A robot's base and turret turn on each other round a hollow, grease-filled joint. This part lets the cables pass up its middle and keeps the grease off them. Heights are from the base's underside.

- It stands still, held to the base deck's underside: a flat seat at 172, 144 across, with four M6 threads on a 122 circle.
- The deck has a 100 bore up to 200. A 3 mm O-ring lies round that bore in the seat.
- A 100 × 120 × 12 lip seal in the turret runs on it between 352 and 364, at up to 110°/s.
- Gears with a 104 bore turn round it below the seal.
- The turret's deck ends at 374; nothing may stand above it.
- The cables lie within 43.5 of the axis.
- 200 a year.

The cables need 87 of diameter and the seal wants 100 outside. A bore of 90 clears the cables and leaves a 5 mm wall.

Mild steel S235 is enough: at 110°/s the seal's lip slides at 1.92 × 50 = 96 mm/s, so the track needs no hardening. The part is turned from hollow bar, which saves boring out 208 mm of solid. Turning leaves a fine spiral that can carry grease past the lip, so the track is plunge-ground to Ra 0.2 to 0.8 between 350 and 364. Then the part is blackened.

The outside is 99.95, so it enters the 100 bore and leaves about 2 mm to the turning gears. It ends at 372, 8 above the seal and 2 below the deck's top.

A flange of 140 × 8 at the foot closes on the O-ring and takes four 6.6 holes, drilled in a jig. It goes in from below, so the flange never has to pass the seal. The free edges have 0.5 chamfers, all but the top's outer one.

There 0.5 is too little for the seal. It leaves the end 98.95 across, where the lip of a 100 seal wants 94.5 or less, and the lip points down to the grease, so the rising edge can fold or cut it. The top's outer edge is therefore a smooth ramp, 7.5 long at 20° to the axis. It starts at 94.5 across, ends at 364.5, just above the seal, and leaves a rim of 1.7 round the chamfered bore.

The model, in CadQuery:

```python
"""Cable sleeve."""

import math
import cadquery as cq

CLEARANCE = {6: 6.6}  # ISO 273 medium


def rise(run, angle):
    return run * math.tan(math.radians(angle))


LEAD_IN = 0.5
SLIP = 0.05
SLEEVE = [(140, 164, 172), (100 - SLIP, 172, 372), (90, 164, 372)]  # flange, tube, bore: diameter, start, end
SLEEVE_HOLES = (122, 4)  # bolt circle, count
SLEEVE_RAMP_L, SLEEVE_RAMP_ANGLE = 7.5, 20  # leads the top into the lip of the turret's seal

(flange_d, bottom, shoulder), (tube_d, _, top), (bore_d, _, _) = SLEEVE
flange_r, tube_r, bore_r = flange_d / 2, tube_d / 2, bore_d / 2

sleeve = (
    cq.Workplane("XZ")
    .polyline([
        (bore_r + LEAD_IN, bottom),
        (flange_r - LEAD_IN, bottom),
        (flange_r, bottom + LEAD_IN),
        (flange_r, shoulder - LEAD_IN),
        (flange_r - LEAD_IN, shoulder),
        (tube_r, shoulder),
        (tube_r, top - SLEEVE_RAMP_L),
        (tube_r - rise(SLEEVE_RAMP_L, SLEEVE_RAMP_ANGLE), top),
        (bore_r + LEAD_IN, top),
        (bore_r, top - LEAD_IN),
        (bore_r, bottom + LEAD_IN),
    ])
    .close()
    .revolve(360, (0, 0), (0, 1))
)

# flange screws
circle, count = SLEEVE_HOLES
screw_holes = (
    cq.Workplane("XY", origin=(0, 0, bottom))
    .polarArray(circle / 2, 180 / count, 360, count)
    .circle(CLEARANCE[6] / 2)
    .extrude(shoulder - bottom)
)

result = sleeve.cut(screw_holes)
```
